Cold propane vapour has to get from a dehumidifier's evaporator back to its compressor, which sits on rubber mounts and moves. Datum: floor, mid-width, mid-depth; x forward, mm.

It starts on a 5 mm copper tube at x -53, z 432.5 that points toward +y and ends at y 102. It finishes on a 5 mm stub of the compressor at x 22, z 222, also pointing toward +y, ending at y 84. Each joint overlaps by 6.

The compressor runs at 48 Hz and may rock by one degree about its base. Pressure is up to 10 bar. Keep clear of the foam-covered accumulator, which reaches y 89, and of another 6 mm pipe, which runs forward at y 120, z 432.5 from x -30 to 36, hangs in a loop at y 117 to 123 between x 33 and 67, and turns in to the compressor at z 244; the cabinet's side is at y 135. The pipe will wear foam 4 thick outside the drip tray, which ends at x -10. 100,000 a year.

A direct run would be short and stiff, and the rocking would work on its joints. So the pipe drops past the stub to z 105, crosses 60 mm forward, climbs to z 222 and comes back: 605 mm of tube in a hanging loop.

It is soft copper, 6 × 0.45 mm, whose 5.1 mm bore slips over both 5 mm ends for brazing. All bends have one radius, 14 mm, so one bending tool makes them. Pressure hardly matters: with the wall thinned to 0.37 mm in a bend, 1.0 × 5.1 / (2 × 0.37) is 7 MPa.

Movement decides. I estimate 73 MPa at one degree of rocking, a little over the 65 or so where soft copper yields, so a hard knock may set the pipe slightly. I estimate its first resonances at 61 to 73 Hz, between the compressor's 48 Hz and twice that; a rap test must confirm it.

The loop runs near y 100, which leaves room for the foam on both sides.

CAD program (CadQuery, mm):

```python
"""Suction pipe."""

from math import hypot, tan
import cadquery as cq

ACCUMULATOR = cq.Vector(22, 70, 0)
EVAPORATOR_FINS = (16, 1.4, 122)
COIL_X = (-61, -19)
COIL_Z = 290
TUBES = 8
TUBE_PITCH = 19
EVAPORATOR_X = COIL_X[0] + EVAPORATOR_FINS[0] / 2
PIPE_D = 6
PIPE_WALL = 0.45
PIPE_R = 14
PIPE_Y = 120
TUBE_Z = [COIL_Z + (k + 0.5) * TUBE_PITCH for k in range(TUBES)]
SOCKET_Y = 96
SUCTION_Z = 105
SUCTION = [(EVAPORATOR_X, SOCKET_Y, TUBE_Z[-1]), (EVAPORATOR_X, PIPE_Y, TUBE_Z[-1]), (12, PIPE_Y, 391), (12, 102, SUCTION_Z),
           (72, 100, SUCTION_Z), (72, 100, 222), (ACCUMULATOR.x, 100, 222), (ACCUMULATOR.x, ACCUMULATOR.y + 8, 222)]


def corners(points, r):
    """For each corner of a pipe: where its bend begins, its middle, and where it ends."""
    points = [cq.Vector(p) for p in points]
    for a, b, c in zip(points, points[1:], points[2:]):
        u, v = (b - a).normalized(), (c - b).normalized()
        run = r * tan(u.getAngle(v) / 2)
        yield b - u * run, b + (v - u).normalized() * (hypot(r, run) - r), b + v * run


end = cq.Vector(SUCTION[0])
edges = []
for start, middle, after in corners(SUCTION, PIPE_R):
    edges.append(cq.Edge.makeLine(end, start))
    edges.append(cq.Edge.makeThreePointArc(start, middle, after))
    end = after
edges.append(cq.Edge.makeLine(end, cq.Vector(SUCTION[-1])))
path = cq.Wire.assembleEdges(edges)

result = (
    cq.Workplane("ZX", origin=SUCTION[0])
    .circle(PIPE_D / 2)
    .circle(PIPE_D / 2 - PIPE_WALL)
    .sweep(path, transition="transformed")
)
```
